The tools of a small robot hang on a flat plate under its spindle. This part joins plate and spindle.

Heights from the spindle's lower end, which is level with the plate's top:
- Spindle: 20 mm h7. Its tool seat is 30 mm long, with a small flat 1 mm deep from 10 to 20 mm, on the side at 180°.
- A stop collar starts at 30 mm.
- Plate: 10 mm aluminium with three M5 threads on a radius of 17.5 mm, at 140°, 220° and 275°.
- Loads: 6 N m of roll torque, 6 kg hanging, 140 N sideways.
- The tool must return to the same angle after a change, and a hexagon key must be enough.
- Keep it light, since it rides at the arm's end.
- 120 a year.

Roll torque of 6 N m on a 10 mm radius asks for 600 N of friction. A slit ring with one M5 screw gives many times that and leaves no play, so I clamp, and use the spindle's flat only for the angle. The ring is turned from 6061, drilled, slit 1.5 mm wide and anodised.

It is 28 mm high, 2 mm short of the next collar, and 50 mm across. That diameter leaves 3 mm of metal on both sides of the 9 mm counterbores for the plate's screws. These are 17 mm deep, so 11 mm remain under the heads and an M5 x 20 screw reaches 9 mm into the plate.

The clamp screw crosses the slit at mid-height, 16.5 mm from the axis, with its head sunk inside the outline. Opposite the slit, at 15 mm, an M5 set screw bears on the middle of the flat and finds the angle again.

The part in build123d (millimetres):

```python
"""Tool clamp."""

import functools
import math
from typing import NamedTuple
from build123d import *

DOWN = (0, 0, -1)
AHEAD = (1, 0, 0)
NEAR = (0, -1, 0)
G1_8 = 9.728  # pipe thread G1/8
PITCH = {2.5: 0.45, 3: 0.5, 4: 0.7, 5: 0.8, 6: 1, 8: 1.25, G1_8: 0.907}
TAP_DRILL = {2.5: 2.05, 3: 2.5, 4: 3.3, 5: 4.2, 6: 5, 8: 6.8, G1_8: 8.8}
CLEAR = {2.5: 2.9, 3: 3.4, 4: 4.5, 5: 5.5, 6: 6.6, 8: 9}
HEAD = {2.5: 4.5, 3: 5.5, 4: 7, 5: 8.5, 6: 10, 8: 13}  # ISO 4762
LEAD_IN = 0.5


class Holes(NamedTuple):
    """A pattern of like holes. kind: drill, ream, tap, sink (flat floor) or seat (bored, with a lead-in)."""
    name: str
    kind: str
    d: float
    depth: float
    at: list
    way: tuple = DOWN
    through: bool = False


def polar(r, angle):
    return r * math.cos(math.radians(angle)), r * math.sin(math.radians(angle))


def both(half, middle=0):
    return middle - half, middle + half


QUILL_D = 20
TOOL_SEAT = 30
SLIT = 1.5
CLAMP_D, CLAMP_H, CLAMP_GRIP = 50, 28, 11


def pinch_holes(outside, screw, x, z, jaw):
    """The screw across a collar's slit: head, clearance, thread."""
    return [Holes("clamp screw head", "sink", HEAD[screw] + 0.5, outside / 2 - jaw, [(x, outside / 2, z)], NEAR),
            Holes("clamp screw", "drill", CLEAR[screw], jaw - SLIT / 2, [(x, jaw, z)], NEAR),
            Holes("clamp thread", "tap", screw, math.sqrt((outside / 2) ** 2 - (x - screw / 2) ** 2), [(x, 0, z)], NEAR, True)]


CLAMP_BOLTS = [(*polar(17.5, a), CLAMP_H) for a in (140, 220, 275)]
CLAMP_HOLES = [
    *pinch_holes(CLAMP_D, 5, 16.5, CLAMP_H / 2, 7),
    Holes("plate screws", "drill", CLEAR[5], CLAMP_H, CLAMP_BOLTS, through=True),
    CLAMP_SINKS := Holes("plate screw heads", "sink", 9, CLAMP_H - CLAMP_GRIP, CLAMP_BOLTS),
    CLAMP_SET_TAP := Holes("set screw", "tap", 5, (CLAMP_D - QUILL_D) / 2 + 1, [(-CLAMP_D / 2, 0, TOOL_SEAT / 2)], AHEAD, True),
]
CUT = Mode.SUBTRACT


def slab(xs, ys, zs, mode=Mode.ADD):
    with Locations((min(xs), min(ys), min(zs))):
        Box(*(abs(b - a) for a, b in (xs, ys, zs)), align=Align.MIN, mode=mode)


def turned(profile, mode=Mode.ADD):
    """Revolves a closed list of (diameter, z)."""
    with BuildSketch(Plane.XZ) as half:
        Polygon(*[(d / 2, z) for d, z in profile], align=None)
    revolve(half.sketch, Axis.Z, mode=mode)


@functools.cache
def hole_shape(kind, d, depth, through):
    wall = [(d + 2 * LEAD_IN, 0), (d, LEAD_IN), (d, depth)] if kind == "seat" else [(d, 0), (d, depth)]
    if not through and kind == "tap":
        wall += [(TAP_DRILL[d], depth), (TAP_DRILL[d], depth + 2 * PITCH[d])]
    if not through and kind == "ream":
        wall += [(d - 0.2, depth), (d - 0.2, depth + 1)]
    point = 0 if through or kind in ("sink", "seat") else 0.18 * wall[-1][0]
    with BuildPart() as hole:
        turned([(0, 0), *wall, (0, wall[-1][1] + point)])
    return hole.part


def drill(*patterns):
    for holes in patterns:
        shape = hole_shape(holes.kind, holes.d, holes.depth, holes.through)
        with Locations(*[Plane(p, z_dir=holes.way).location for p in holes.at]):
            add(shape, mode=CUT)


def collar_inside(height):
    return [(QUILL_D + 1, 0), (QUILL_D, LEAD_IN), (QUILL_D, height - LEAD_IN), (QUILL_D + 1, height)]


outside = CLAMP_D
height = CLAMP_H
holes = CLAMP_HOLES

with BuildPart() as collar:
    turned([*collar_inside(height), (outside, height), (outside, 0)])
    slab((0, outside), both(SLIT / 2), (0, height), CUT)
    drill(*holes)

result = collar.part
```
